A servo drives a belt pulley's shaft directly. This piece holds the motor in line with the shaft and surrounds the coupling. Distances count outward from the pulley housing's face.

- Housing: a bearing cap, flush with the face, has a 30 mm opening and three M5 screws on a 56 mm circle.
- Pulley shaft: 15 mm, ends at 44 mm.
- Motor: 80 mm flange, 70 mm pilot 3 mm high, four M6 on a 90 mm circle, shaft 19 × 35 mm. The shaft ends stay 5 mm apart.
- Coupling: 40 mm in diameter, 50 mm long. Its clamp screws at 32.5 and 61.5 mm, 14 mm off the axis, are tightened in place.
- The motor must be able to point its plugs several ways.
- Load: 9.3 Nm of torque, and a 3.6 kg motor that may lie sideways.
- 200 a year.

Both shafts must share one axis, so each end has its own centring: a 29.96 mm spigot in the cap's opening, and a 70.04 mm recess for the motor's pilot. Milling from 6061-T6 suits 200 pieces.

The length is 44 + 5 + 35 = 84 mm. The body is 70 mm square with a 50 mm bore, which leaves 5 mm round the coupling.

The three M5 screws go down long channels beside the bore to an 8 mm floor. A 22 × 62 mm window in one side reaches both clamp screws.

The adapter's flange has eight M6 threads instead of four, so the motor turns in steps of 45°. The adapter itself turns in steps of 120°. The 8 mm flange is star-shaped, with metal only round the threads.

Lying sideways, the motor adds about 3.6 × 9.81 × 0.17 = 6 Nm, which is little for three M5 screws.

CAD program (CadQuery, mm):

```python
"""Motor adapter."""

import math
import cadquery as cq

CLEAR = {3: 3.4, 4: 4.5, 5: 5.5, 6: 6.6, 8: 8.4, 12: 12.2}
SINK = {3: 6.5, 4: 8, 5: 9.5, 6: 11}
LEAD_IN = 0.5
CAP_CIRCLE = 56
CAP_HOLES = [(CAP_CIRCLE / 2 * math.cos(a), CAP_CIRCLE / 2 * math.sin(a)) for a in (0, math.tau / 3, -math.tau / 3)]
CAP_OPEN = 30
SERVO_PILOT = 70
SERVO_CIRCLE = 90
ADAPTER_L, ADAPTER_W, ADAPTER_R, ADAPTER_BORE, ADAPTER_FLOOR, ADAPTER_HOLE, ADAPTER_SPIGOT = 84, 70, 20, 50, 8, 22, 2
STAR_T, STAR_TIP, STAR_ROOT, PILOT_DEEP, PILOT_PLAY = 8, 6, 6, 3.5, 0.04
SPIGOT_D = CAP_OPEN - PILOT_PLAY
STAR_HOLES = [(SERVO_CIRCLE / 2 * math.cos(k * math.pi / 4), SERVO_CIRCLE / 2 * math.sin(k * math.pi / 4)) for k in range(8)]
WINDOW_X, WINDOW_W, WINDOW_Z, WINDOW_R, WINDOW_DEEP = -6, 22, (10, 72), 5.5, 21


def star_plate():
    across = SERVO_CIRCLE / 2**0.5 + 2 * STAR_TIP
    square = cq.Workplane("XY").box(across, across, STAR_T, centered=(True, True, False)).edges("|Z").fillet(STAR_TIP)
    return (
        square.union(square.rotate((0, 0, 0), (0, 0, 1), 45))
        .edges("|Z")
        .filter(lambda e: math.hypot(e.Center().x, e.Center().y) < SERVO_CIRCLE / 2)
        .fillet(STAR_ROOT)
    )


base = cq.Workplane("XY")
top = cq.Workplane("XY", origin=(0, 0, ADAPTER_L))

window = (
    cq.Workplane("XY")
    .box(WINDOW_W, WINDOW_DEEP, WINDOW_Z[1] - WINDOW_Z[0])
    .edges("|Y")
    .fillet(WINDOW_R)
    .translate((WINDOW_X, (ADAPTER_W - WINDOW_DEEP) / 2, sum(WINDOW_Z) / 2))
)

adapter = (
    cq.Workplane("XY")
    .box(ADAPTER_W, ADAPTER_W, ADAPTER_L - STAR_T, centered=(True, True, False))
    .edges("|Z")
    .fillet(ADAPTER_R)
    .union(star_plate().translate((0, 0, ADAPTER_L - STAR_T)))
    .copyWorkplane(base)
    .circle(SPIGOT_D / 2)
    .extrude(-ADAPTER_SPIGOT)
    .copyWorkplane(top)
    .circle((SERVO_PILOT + PILOT_PLAY) / 2)
    .cutBlind(-PILOT_DEEP)
    .faces(">Z")
    .edges(cq.selectors.RadiusNthSelector(-1))
    .chamfer(LEAD_IN)
    .copyWorkplane(top)
    .pushPoints([(0, 0)])
    .cboreHole(ADAPTER_HOLE, ADAPTER_BORE, ADAPTER_L - ADAPTER_FLOOR)
    .copyWorkplane(top)
    .pushPoints(CAP_HOLES)
    .cboreHole(CLEAR[5], SINK[5], ADAPTER_L - ADAPTER_FLOOR)
    .copyWorkplane(top)
    .pushPoints(STAR_HOLES)
    .hole(6, STAR_T)
    .cut(window)
)

result = adapter
```
